- Lid and both flanks of a mains amplifier, 434 wide. In long use, air heated by about 100 W leaves through it.
- x from the middle, y rearward from the front panel's face, z from the shelf (mm).
- Front panel: top at z=162; behind it a ledge at z=161.1 from y=20 to 33 supports the cover. Side plates end at y=20, outer faces x=±217.
- Frame flanks: x=±213.6, with M4 threads at (y,z) = (52,49), (310,49), (52,135) on each side. Screw heads are 3.1 high.
- Back panel: outer face y=344.1, M3 threads at x=±140, z=152.
- Heat sink below: x=-74 to -8, y=105 to 305.
- Two 14 mm rubber bumpers are glued underneath at x=-32.5, y=165 and 245.
- No opening wider than 5. The cover must be earthed through its screws.
- Made 20,000 times a year.

One folded U closes three sides without a seam on top. It is 0.91 steel (DC01), pierced, dimpled and blanked flat, folded on the brake and then painted. The screw seats are masked so that they earth it.

The flanks lie flush with the side plates, which leaves 2.5 between them and the frame. Six dimples, 2.5 deep, bridge that gap. They also sink the M4 heads, so that these stand out by only 0.6. At the back a lip folds down over the back panel and takes two M3 screws.

The top has 412 slots of 20 × 3.8, about 300 cm² in all, with webs of 3.2 between rows. They lie in three fields. The plain strip between the left and middle fields is 15 wide and gives the 14 mm bumpers an unbroken surface above the sink.

The front edge starts at y=20.3, 0.3 behind the side plates.

The part in CadQuery (millimetres):

```python
"""Top cover."""

import cadquery as cq

WIDTH = 434
DEPTH = 345
TOP = 162
SKIN = 0.91                                 # sheet of the covers
DIMPLE_D, DIMPLE_H = 11, 2.5
SIDE = WIDTH / 2 - SKIN - DIMPLE_H          # outer faces of the frame
FRONT, BACK = 20, DEPTH - SKIN              # rear end of the side plates, outer face of the back panel
FLOOR = 20                                  # lower edge of the flanks
VENT, VENT_PITCH = (20, 3.8), (26, 7)
TOP_VENTS = [(-89, 182.5, 38), (24, 182.5, 38), (137, 221, 27)]     # middle of each field, rows
AFT = (0, 1, 0)


def seat(x, y, z, way):
    """Where a screw passes from one piece into the next; its head lies toward way."""
    return cq.Plane(origin=(x, y, z), normal=way)


COVER_SEATS = [seat(s * SIDE, y, z, (s, 0, 0)) for s in (-1, 1) for y, z in ((52, 49), (310, 49), (52, 135))]
LIP_SEATS = [seat(x, BACK, 152, AFT) for x in (-140, 140)]


def holes(body, seats, d):
    for plane in seats:
        body = body.cut(cq.Workplane(plane).circle(d / 2).extrude(3, both=True))
    return body


def vents(body, fields, columns=4):
    for x, y, rows in fields:
        slots = (
            cq.Workplane("XY", origin=(x, y, TOP))
            .rarray(*VENT_PITCH, columns, rows)
            .slot2D(*VENT)
            .extrude(-2)
        )
        body = body.cut(slots)
    return body


# top and sides, folded with an inside radius of one thickness
length = DEPTH - 2 * SKIN - FRONT - 0.3
hood = cq.Workplane("XY", origin=(0, FRONT + 0.3, FLOOR))
cover = (
    hood.box(WIDTH, length, TOP - FLOOR, centered=(True, False, False))
    .edges("|Y and >Z").fillet(2 * SKIN)
    .cut(
        hood.box(WIDTH - 2 * SKIN, length, TOP - SKIN - FLOOR, centered=(True, False, False))
        .edges("|Y and >Z").fillet(SKIN)
    )
)

# rear lip
corner = cq.Workplane("XY", origin=(0, 300, 146))
lip = (
    corner.box(428, DEPTH - 300, TOP - 146, centered=(True, False, False))
    .edges("|X and >Y and >Z").fillet(2 * SKIN)
    .cut(
        corner.box(428, BACK - 300, TOP - SKIN - 146, centered=(True, False, False))
        .edges("|X and >Y and >Z").fillet(SKIN)
    )
)
cover = cover.union(lip)

# dimples, sunk to the frame
cone = cq.Solid.makeCone(DIMPLE_D / 2, DIMPLE_D / 2 + DIMPLE_H, DIMPLE_H)
for plane in COVER_SEATS:
    cover = (
        cover.union(cq.Workplane(obj=cone.moved(plane.location)))
        .cut(cq.Workplane(obj=cone.moved(plane.location * cq.Location((0, 0, SKIN)))))
    )

cover = holes(cover, COVER_SEATS, 5)
cover = holes(cover, LIP_SEATS, 4)
cover = vents(cover, TOP_VENTS)

result = cover
```
